A gearbox hangs on its output shaft and would spin round it. Your arm ties it to the cart's frame; two per cart, 200 a year.

Datum is the output axis on the gearbox's face. That face has a 120 mm spigot, 5 mm proud, and eight M12 threads on a 165 mm circle, the first 22.5° above horizontal. The frame's anchor is 350 mm away, 15° above horizontal: two lugs 62 mm apart, the middle of their gap 10 mm out from the gearbox's face, with a 20 mm bolt between them, which passes through a pressed-in rubber bush of 60 mm outside diameter.

Peak torque is 2,700 N m in either direction. Nothing may reach more than 125 mm below the axis, and there are only 34 mm between the gearbox's face and the next bearing cover's bolts, including your own bolt heads.

The anchor sees 2,700/0.35 = 7.7 kN, up or down. In so narrow a gap, a flat plate with its bolts straight into the gearbox is the thinnest answer. I use 20 mm S235, laser-cut; with M12 heads it takes 27.5 of the 34 mm.

The outline is a disc of 105 mm radius and an eye of 50 mm radius, joined by tangents. The disc gives the bolt circle an edge and stays within the 125 mm below the axis. Just outside it the arm is about 179 mm deep and bends at only 18 MPa.

Two bores need more accuracy than the laser gives, so they are milled: 120.1 mm over the spigot, which centres the arm, and 59.91 mm in the eye, so that the bush holds by its press fit. The eight 13.5 mm holes are turned by 15° against the arm, which brings it to the anchor's angle.

The model, in FreeCAD:

```python
"""Torque arm."""

import math
import FreeCAD as App
import Part
from FreeCAD import Vector

CLEAR = {3: 3.4, 4: 4.5, 5: 5.5, 6: 6.6, 8: 9, 10: 11, 12: 13.5, 20: 22}  # ISO 273 clearance holes
WEB_T = 20
CASE_SPIGOT = 120
CASE_PCD = 165
CASE_BOLTS = 8
ARM_L = 350
ARM_ANGLE = 15
ARM_R = 105
EYE_R = 50
BUSH_D = 60
BUSH_FIT = 0.09


def circle(pcd, count, start=0):
    return [(pcd / 2 * math.cos(math.radians(start + 360 * k / count)), pcd / 2 * math.sin(math.radians(start + 360 * k / count))) for k in range(count)]


ARM_HOLES = circle(CASE_PCD, CASE_BOLTS, 180 / CASE_BOLTS - ARM_ANGLE)

c = (ARM_R - EYE_R) / ARM_L
s = math.sqrt(1 - c * c)
p1 = Vector(ARM_R * c, -ARM_R * s, 0)
p2 = Vector(ARM_L + EYE_R * c, -EYE_R * s, 0)
p3 = Vector(ARM_L + EYE_R * c, EYE_R * s, 0)
p4 = Vector(ARM_R * c, ARM_R * s, 0)
outline = Part.Wire([
    Part.LineSegment(p1, p2).toShape(),
    Part.Arc(p2, Vector(ARM_L + EYE_R, 0, 0), p3).toShape(),
    Part.LineSegment(p3, p4).toShape(),
    Part.Arc(p4, Vector(-ARM_R, 0, 0), p1).toShape(),
])
arm = Part.Face(outline).extrude(Vector(0, 0, WEB_T))

holes = [
    Part.makeCylinder(CASE_SPIGOT / 2 + 0.05, WEB_T),
    Part.makeCylinder((BUSH_D - BUSH_FIT) / 2, WEB_T, Vector(ARM_L, 0, 0)),
]
holes += [Part.makeCylinder(CLEAR[12] / 2, WEB_T, Vector(x, y, 0)) for x, y in ARM_HOLES]
arm = arm.cut(holes)

result = arm
Part.show(result)
```
